This part joins two fibre-raceway channels end to end, by hand; cords slide across. Measure from the middle of the channel's underside. Each channel is 246 mm wide there and 103 mm high, with 15 mm outer corners, walls leaning out 1 degree and a 3 mm floor. T-slots sit under the floor, 88 mm either side, and 78.5 mm up the walls. They are 22.6 mm over the rails, 11 mm wide from 0.5 to 12.5 outward, and 17 mm from 0.5 to 3 and from 4.8 to 9.8. Slots and bore close by 0.6 degrees inward. Four ST4.8 tapping screws per channel stand 10 mm from its end and reach 1.3 mm into its wall, with 4.5 mm points. They clamp the lips; 26 mm knobs start 20.5 mm out. Allow 100 N of pull, 4.3 N m of bending and no step above 1 mm. Indoors, UL 94 V-0, 6,000 a year.

The cords need a smooth bridge and the screws need something to bite, so one PVC moulding does both. Its mould opens along the channel, and its grooves and tongues draft 0.6 degrees from the middle, parallel to the channel's own taper.

Inside, an 84 mm liner reaches 32 mm into each channel. It thins from 2.2 mm to a rounded 0.5 mm edge, which leaves a 0.75 mm step. Outside, a 58 mm wall closes the groove that takes shear and bending.

Eight tongues, 20 mm long, run in the T-slots. Their wings are 16.2 mm wide and sit 0.25 mm under the lips, so that tightening a screw grips the lips. Each tongue has a 3.8 mm pilot hole and holds about 8 mm of full thread. Pockets at root and tip prevent sink.

The ribbed middle, 20 mm long and 19.5 mm high, stops both channels and clears the knobs. Slides form its cells and the screw holes.

The model, in CadQuery:

```python
"""Coupler."""

from math import radians, tan
import cadquery as cq

WIDTH, HEIGHT, WALL = 246, 103, 3.3  # the wall tapers to 3 at the mouths
CORNER = 15
DRAFT, LEAN = 0.6, 1  # of ribs and cores, and of the walls
SLOPE, WALL_SLOPE = tan(radians(DRAFT)), tan(radians(LEAN))
SINK = 1  # how far a rib is drawn into the wall that carries it
FLOOR_SLOT_X, WALL_SLOT_Y = 88, 78.5
RAIL_W = 22.6
RAIL_H = 12.5
LIP_GAP = 11
TRACK_W = 17  # behind the lips
GROOVE, TRACK = (0.5, 3), (4.8, 9.8)  # levels of the grooves under and over the inner ribs, at the mouth
SEAT_Z = 10  # from the mouth to the seat for a hand screw's point; both ends have them alike
FLANGE_Y = WALL_SLOT_Y + RAIL_W / 2
PLAY = 0.25  # under the liner and under the lips, until the knobs draw the channel in
FLOAT = 0.3  # between a channel and the outer wall
SLOT_PLAY = 0.4  # beside the rails, and round the rest of a tongue
LEAD_IN = 0.6  # on the tongues and the outer wall
LINER_L, LINER_T, LINER_R = 84, 2.2, 2
BEVEL, BEVEL_L, EDGE_T, EDGE_R = 10, 8, 0.5, 0.2  # the liner runs out to a round edge
SLEEVE_L, SLEEVE_T = 58, 2.5  # the outer wall
SPINE_L, SPINE_H, SPINE_R, SPINE_TOP = 20, 19.5, 38, 84  # the ladder; the channels stop against it
RIB = 2.2
BRIDGE_W, CELLS = 37, 5  # a bridge over each floor slot, and even cells between the two
WALL_RIBS_Y = (16, 52)
GUSSET_TIP = 4.5
HOOD_Y, HOOD_R = 81, 2
WEB_TOP, WEB_R = 93, 12
BOSS_D, BOSS_BORE = 8, 4.4
TONGUE_L, WING_R = 20, 0.4  # runs inside the T-slot
PILOT_D = 3.8  # the screw forms its own thread in it
POCKET_W, ROOT_POCKET_L, ROOT_POCKET_AT = 5, 3.5, 7  # in a tongue, against sink
TIP_POCKET_H, TIP_POCKET_L = 6, 4.5  # half-way up, where it takes little strength
THREAD_D = 4.8
HALF_TURN = cq.Location((0, 0, 0), (0, 1, 0), 180)
SIDES = (1, -1)
REACH = (LINER_L - SPINE_L) / 2  # of the liner into a channel
MOUTH_IN = REACH * SLOPE - WALL  # a channel's end widens by the liner's draft, so that the liner lies on it
SPREAD = SPINE_L / 2 * SLOPE  # what has its true size at the ladder's end is this much larger at z = 0


def wall_x(y, level=0):
    return WIDTH / 2 + level + y * WALL_SLOPE


def on_floor(x):
    """A place in the section, under the floor, with its y pointing outward."""
    return cq.Location((x, 0, 0), (0, 0, 1), 180)


def on_wall(y, side=1):
    """The same on a wall, level with the foot of its T-slot."""
    return cq.Location((side * wall_x(WALL_SLOT_Y), y, 0), (0, 0, 1), -side * 90)


def placed(body, places):
    """Copies of a body, one at each place."""
    solids = body.solids().vals()
    return cq.Workplane(obj=cq.Compound.makeCompound([solid.moved(place) for place in places for solid in solids]))


FLOOR_SLOTS = [on_floor(side * FLOOR_SLOT_X) for side in SIDES]
WALL_SLOTS = [on_wall(WALL_SLOT_Y, side) for side in SIDES]
SLOTS = WALL_SLOTS + FLOOR_SLOTS


def strip(width, low, high):
    """A rectangle between two levels."""
    x = width / 2
    return cq.Sketch().polygon([(-x, low), (x, low), (x, high), (-x, high), (-x, low)])


def trough(level, top):
    """The channel's outline at a level, filled up to top."""
    foot, head = wall_x(-level, level), wall_x(top, level)
    return (
        cq.Sketch()
        .polygon([(-foot, -level), (foot, -level), (head, top), (-head, top), (-foot, -level)])
        .vertices("<Y")
        .fillet(CORNER + level)
        .reset()
    )


def inward(z):
    """A plane across the channel that faces back to the middle."""
    return cq.Plane((0, 0, z), (-1, 0, 0), (0, 0, -1))


def drafted(sketch, length, angle=DRAFT, plane="XY"):
    """Prisms that narrow by the draft, away from the plane."""
    return cq.Workplane(plane).placeSketch(sketch).extrude(length, taper=angle)


def funnel(level, z, length, angle=DRAFT):
    """The channel's room, narrowing from a level at z towards the middle."""
    return drafted(trough(level, HEIGHT + length), length, angle, inward(z))


LINER_OUT = MOUTH_IN - PLAY
SLEEVE_OUT = FLOAT + SLEEVE_T
CELL_PITCH = (2 * FLOOR_SLOT_X - BRIDGE_W) / CELLS
FLOOR_RIBS_X = [*((k - CELLS / 2) * CELL_PITCH for k in range(CELLS + 1)),
                *(side * (FLOOR_SLOT_X + BRIDGE_W / 2) for side in SIDES)]
CELL_L = SPINE_L - 2 * RIB
DEEP = SPINE_H - (LINER_OUT - LINER_T + SLEEVE_T)  # the cells over the T-slots reach the liner
INWARD = cq.Location((0, SPINE_H, 0), (1, 0, 0), 90)  # on the ladder's edge, z pointing at the channel
SCREW_Z = SPINE_L / 2 + SEAT_Z
NECK = (GROOVE[0] + SLOT_PLAY, RAIL_H - SLOT_PLAY)  # a tongue's levels


def ladder_outline(top):
    return strip(2 * wall_x(WALL_SLOT_Y, SPINE_H), -SPINE_H, top).vertices("<Y").fillet(SPINE_R).reset()


def floor_cells():
    """The ladder's cells under the floor. Those over the T-slots hold a cored boss."""
    plain = (
        cq.Workplane()
        .rarray(CELL_PITCH, 1, CELLS, 1)
        .rect(CELL_PITCH - RIB, CELL_L)
        .extrude(SPINE_H - SLEEVE_OUT, taper=DRAFT)
    )
    boss = cq.Solid.makeCone(BOSS_D / 2, BOSS_D / 2 + DEEP * SLOPE, DEEP)
    bore = cq.Workplane().circle(BOSS_BORE / 2).extrude(DEEP, taper=DRAFT)
    bridge = (
        cq.Workplane()
        .rarray(BRIDGE_W / 2, (CELL_L + RIB) / 2, 2, 2)
        .rect(BRIDGE_W / 2 - RIB, (CELL_L - RIB) / 2)
        .extrude(DEEP, taper=DRAFT)
        .cut(boss)
        .union(bore)
    )
    return placed(plain, [on_floor(0) * INWARD]).union(placed(bridge, [slot * INWARD for slot in FLOOR_SLOTS]))


def wall_cells():
    """The ladder's cells on one wall and round its corner."""
    low, high = WALL_RIBS_Y
    plain = (
        cq.Workplane()
        .moveTo(RIB / 2, 0)
        .rect(high - low - RIB, CELL_L, centered=(False, True))
        .moveTo(high - low + RIB / 2, 0)
        .rect(low + SPINE_H, CELL_L, centered=(False, True))  # runs right out at the corner
        .extrude(wall_x(WALL_SLOT_Y, SPINE_H) - max(FLOOR_RIBS_X) - RIB / 2, taper=DRAFT)
    )
    bridge = (
        cq.Workplane()
        .rarray(1, (CELL_L + RIB) / 2, 1, 2)
        .rect(HOOD_Y - high - RIB / 2, (CELL_L - RIB) / 2, centered=(False, True))
        .extrude(DEEP, taper=DRAFT)
    )
    room = cq.Workplane().placeSketch(trough(SLEEVE_OUT, HEIGHT)).extrude(SPINE_L, both=True)
    return placed(plain, [on_wall(high) * INWARD]).cut(room).union(placed(bridge, [on_wall(HOOD_Y) * INWARD]))


def tongue_holes():
    """A tongue's pilot hole, with a lead-in, and the pocket in its root."""
    taper = (NECK[1] - NECK[0]) / 2 * SLOPE
    pilot = (
        cq.Workplane(origin=(0, 0, SCREW_Z))
        .polyline([(0, GROOVE[0] + SLOT_PLAY - SLOT_PLAY), (PILOT_D / 2 - taper, GROOVE[0]),
                   (PILOT_D / 2 + taper, NECK[1] - LEAD_IN), (THREAD_D / 2 + PLAY, NECK[1]),
                   (THREAD_D / 2 + PLAY, SPINE_H), (0, SPINE_H)])
        .close()
        .revolve(360, (0, 0, 0), (0, 1, 0))
    )
    pocket = (
        cq.Workplane("XZ", origin=(0, SPINE_H, SCREW_Z - ROOT_POCKET_AT))
        .placeSketch(strip(POCKET_W, -ROOT_POCKET_L / 2, ROOT_POCKET_L / 2).vertices().fillet(SINK))
        .extrude(SPINE_H - NECK[0] - SLEEVE_T, taper=DRAFT)
    )
    return pilot.union(pocket)


def tongue():
    """Runs in a channel's T-slot and holds a hand screw. The knob squeezes the lips against its wings,
    and the screw's point then stands in the channel's seat, so that a slack knob still locks the joint."""
    tip, middle = SPINE_L / 2 + TONGUE_L, sum(NECK) / 2
    shrink = TONGUE_L * SLOPE  # at the tip
    x = LIP_GAP / 2 - SLOT_PLAY - shrink + RAIL_H / 2
    under = TRACK[0] + SLOT_PLAY + shrink - RAIL_H / 2
    over = TRACK[1] - PLAY - shrink + RAIL_H / 2
    lips = (  # the room under and over the wings
        cq.Sketch()
        .push([(side * x, y) for side in SIDES for y in (under, over)])
        .rect(RAIL_H, RAIL_H)
        .reset()
        .vertices()
        .fillet(WING_R + shrink)
    )
    pocket = strip(POCKET_W, middle - TIP_POCKET_H / 2, middle + TIP_POCKET_H / 2).vertices().fillet(SINK)
    return (
        drafted(strip(TRACK_W - 2 * SLOT_PLAY + 2 * SPREAD, NECK[0] - SPREAD, NECK[1] + SPREAD), tip)
        .cut(drafted(lips, tip, plane=inward(tip)))
        .faces(">Z")
        .edges()
        .chamfer(LEAD_IN)
        .cut(drafted(pocket, TIP_POCKET_L, plane=inward(tip)))
        .cut(tongue_holes())
    )


def liner():
    """One half. It covers the joint inside, and runs out to a thin round edge that cords slide over."""
    end = LINER_L / 2
    return (
        drafted(trough(LINER_OUT + SPREAD, HEIGHT + SPREAD), end)
        .cut(funnel(LINER_OUT - LINER_T + REACH * SLOPE, end, end))
        .faces(">Z")
        .edges(">Y")
        .fillet(LINER_R)
        .cut(funnel(-WALL - PLAY - EDGE_T, end, BEVEL_L, BEVEL))
        .faces(">Z")
        .edges("not >Y")
        .fillet(EDGE_R)
    )


def sleeve():
    """One half of the outer wall, cut away for the rails."""
    end = SLEEVE_L / 2
    widening = (SLEEVE_L - SPINE_L) / 2 * SLOPE
    top = WALL_SLOT_Y - RAIL_W / 2 - SLOT_PLAY
    slot = drafted(strip(RAIL_W + 2 * SLOT_PLAY + 2 * widening, -SINK, RAIL_H), end, plane=inward(end))
    return (
        drafted(trough(SLEEVE_OUT + SPREAD, top + SPREAD), end)
        .cut(funnel(FLOAT + widening, end, end))
        .cut(placed(slot, FLOOR_SLOTS))
        .cut(funnel(FLOAT + widening + LEAD_IN, end, BEVEL_L, BEVEL))
    )


def gusset():
    slant = (
        cq.Workplane("YZ")
        .polyline([(SPINE_H, SPINE_L / 2), (SPINE_H, SLEEVE_L / 2), (GUSSET_TIP, SLEEVE_L / 2)])
        .close()
        .extrude(RIB, both=True)
    )
    return drafted(strip(RIB, SINK, SPINE_H - PLAY), SLEEVE_L / 2).cut(slant)


def spine():
    """One half of the ladder, without its cells, and the hood that ends it."""
    end = SPINE_L / 2
    block = (
        strip(2 * (wall_x(WALL_SLOT_Y, SPINE_H) + SPREAD), -SPINE_H - SPREAD, FLANGE_Y + SPREAD)
        .vertices(">Y")
        .fillet(HOOD_R + SPREAD)
    )
    under_hood = strip(2 * wall_x(WALL_SLOT_Y, SPINE_H - RIB), SPINE_TOP, FLANGE_Y - RIB)
    between_hoods = strip(2 * wall_x(WALL_SLOT_Y, RAIL_H), SPINE_TOP, HEIGHT)
    # bridges, down to the liner: the channels' stops
    floor_bridge = drafted(strip(BRIDGE_W + RIB + 2 * SPREAD, LINER_OUT - SINK, SLEEVE_OUT), end)
    low = WALL_RIBS_Y[1] - RIB / 2
    wall_bridge = drafted(strip(SPINE_TOP - low + 2 * SPREAD, LINER_OUT - SINK, SLEEVE_OUT), end)
    return (
        drafted(block, end)
        .cut(drafted(under_hood, end, plane=inward(end)))
        .cut(drafted(between_hoods, end, plane=inward(end)))
        .cut(cq.Workplane().placeSketch(trough(SINK, HEIGHT)).extrude(SPINE_L))
        .union(placed(floor_bridge, FLOOR_SLOTS))
        .union(placed(wall_bridge, [on_wall((low + SPINE_TOP) / 2, side) for side in SIDES]))
        # its edge lies on the slides, and needs no draft
        .intersect(cq.Workplane().placeSketch(ladder_outline(HEIGHT)).extrude(SPINE_L))
    )


def web():
    """Joins liner, sleeve and hood."""
    outline = trough(RAIL_H + RIB, WEB_TOP).vertices(">Y").fillet(WEB_R)
    return (
        cq.Workplane()
        .placeSketch(outline)
        .extrude(RIB / 2)
        .union(cq.Workplane().placeSketch(trough(SPINE_H - RIB, FLANGE_Y - SINK)).extrude(RIB / 2))
        .cut(cq.Workplane().placeSketch(trough(LINER_OUT - SINK, HEIGHT)).extrude(RIB / 2))
    )


gussets = [*map(on_floor, FLOOR_RIBS_X), *[on_wall(y, side) for y in WALL_RIBS_Y for side in SIDES]]
result = (
    spine()
    .union(liner())
    .union(sleeve())
    .union(web())
    .union(placed(tongue(), SLOTS))
    .union(placed(gusset(), gussets))
    .mirror("XY", union=True)
    .cut(floor_cells())
    .cut(placed(wall_cells(), [cq.Location(), HALF_TURN]))
)
```
